Where a power cable enters a switchgear cell, the earthed tails of its screens run down to a copper bar beside the base rail, and something must hold them on the way. The rail's flat top flange has two 4.9 mm holes, 30 mm apart along the rail. Take the point midway between them as datum: the flange ends 15 mm further into the cell, and the tails are clamped by an M6 bolt 54 mm into the cell, on a seat 31 mm above the flange. Expect their own weight and a 50 N downward tug during fitting. The room is dry and indoors, and the switchgear works needs 800 a year.

A light load on a raised, offset seat suits a strip with two bends. It is cut by laser from 2 mm galvanised sheet and folded into a step, so it needs no welding or coating.

The foot lies on the flange with two 4.9 holes for blind rivets. It runs 40 mm inward, past the flange's edge, before it turns up; the top then runs another 27 mm and has a 6.6 hole for the M6 bolt at 54.

The strip is 50 wide, which leaves about 7.5 mm of metal outside each rivet hole. A 50 N tug acts 39 mm beyond the flange's edge: 1950 N mm on a section of 50 x 2 gives about 59 MPa, well within mild sheet. At 1 mm thick it would be four times that, about 235 MPa, and the bracket could bend.

The model, in CadQuery:

```python
"""Earth bracket. Holds the tails of the cable's screens on their way to the earth bar. Origin: between its rivets."""

import cadquery as cq

T = 2  # body sheet, and its inner bend radius
RIVET_HOLE = 4.9
CLEAR = {4: 4.5, 5: 5.5, 6: 6.6, 8: 9, 10: 11, 12: 13}
FLANGE_HOLES_Y = range(135, 871, 15)
EARTH_BRACKET_W = 50
EARTH_BRACKET_H = 31

rise, top = 40, EARTH_BRACKET_H - T

# Section of the folded strip
bracket = (
    cq.Workplane("XZ")
    .moveTo(-10, 0)
    .lineTo(rise - 2 * T, 0)
    .tangentArcPoint((2 * T, 2 * T))
    .lineTo(rise, top - T)
    .tangentArcPoint((T, T))
    .lineTo(rise + 27, top)
    .lineTo(rise + 27, top + T)
    .lineTo(rise + T, top + T)
    .tangentArcPoint((-2 * T, -2 * T))
    .lineTo(rise - T, 2 * T)
    .tangentArcPoint((-T, -T))
    .lineTo(-10, T)
    .close()
    .extrude(EARTH_BRACKET_W / 2, both=True)
)

# Rivet holes in the foot
bracket = (
    bracket.copyWorkplane(cq.Workplane("XY"))
    .pushPoints([(0, -FLANGE_HOLES_Y.step), (0, FLANGE_HOLES_Y.step)])
    .circle(RIVET_HOLE / 2)
    .cutBlind(T)
)

# Screw hole in the upper flange
bracket = (
    bracket.copyWorkplane(cq.Workplane("XY", origin=(0, 0, top)))
    .pushPoints([(rise + 14, 0)])
    .circle(CLEAR[6] / 2)
    .cutBlind(T)
)

result = bracket
```
